Job: hold a scanning sonar over a hole in the top of a foam float.

From the sonar's axis:
- The head weighs 0.32 kg. Its body is 56 mm across and sits above; its 37 mm neck and cable hang through.
- Three M3 holes, 7 mm deep, are in the body's underside on a 48 mm circle. Their screws come from below.
- The float's hole is 58 mm across.
- Four 16 mm inserts, threaded M6, lie flush in the foam at 44 mm radius, 90 degrees apart.
- A guard, dropped over the sonar afterwards, shares those four screws. Its hoops stand on a 100 mm circle.
- Load: 6 N at a 2 g snatch.
- Sea water; 20 a year.

The sonar can't be screwed to foam, and its own screws must be reached from below, so it gets a flat ring that bridges the hole. At 20 a year I cut it by laser from 3 mm 316 sheet, with every hole in the same cut.

The bore is 38 mm, half a millimetre clear of the neck all round. That leaves the body a seat 9 mm wide. The M3 heads reach to 26.8 mm radius, inside the float's 29 mm hole.

The outside is 116 mm. It covers the inserts, which reach to 52 mm radius, and backs the guard's hoops. The 6 N load doesn't size anything. Three millimetres keep the ring flat under four M6 screws, and leave an M3 x 8 screw 5 mm of thread in the sonar.

The model, in OpenSCAD:

```openscad
// Sonar plate.

$fn = 192;

CLEARANCE_3 = 3.4;
CLEARANCE_6 = 6.6;
SHEET = 3;
SONAR_NECK = 37;
SONAR_PCD = 48;
GUARD_D = 116;
GUARD_SCREW_R = 44;

bore = SONAR_NECK + 1;

module polar(r, angles) {
    for (a = angles)
        rotate(a) translate([r, 0]) children();
}

linear_extrude(SHEET)
    difference() {
        circle(d = GUARD_D);
        circle(d = bore);
        polar(GUARD_SCREW_R, [0, 90, 180, 270]) circle(d = CLEARANCE_6);
        polar(SONAR_PCD / 2, [90, 210, 330]) circle(d = CLEARANCE_3);
    }
```
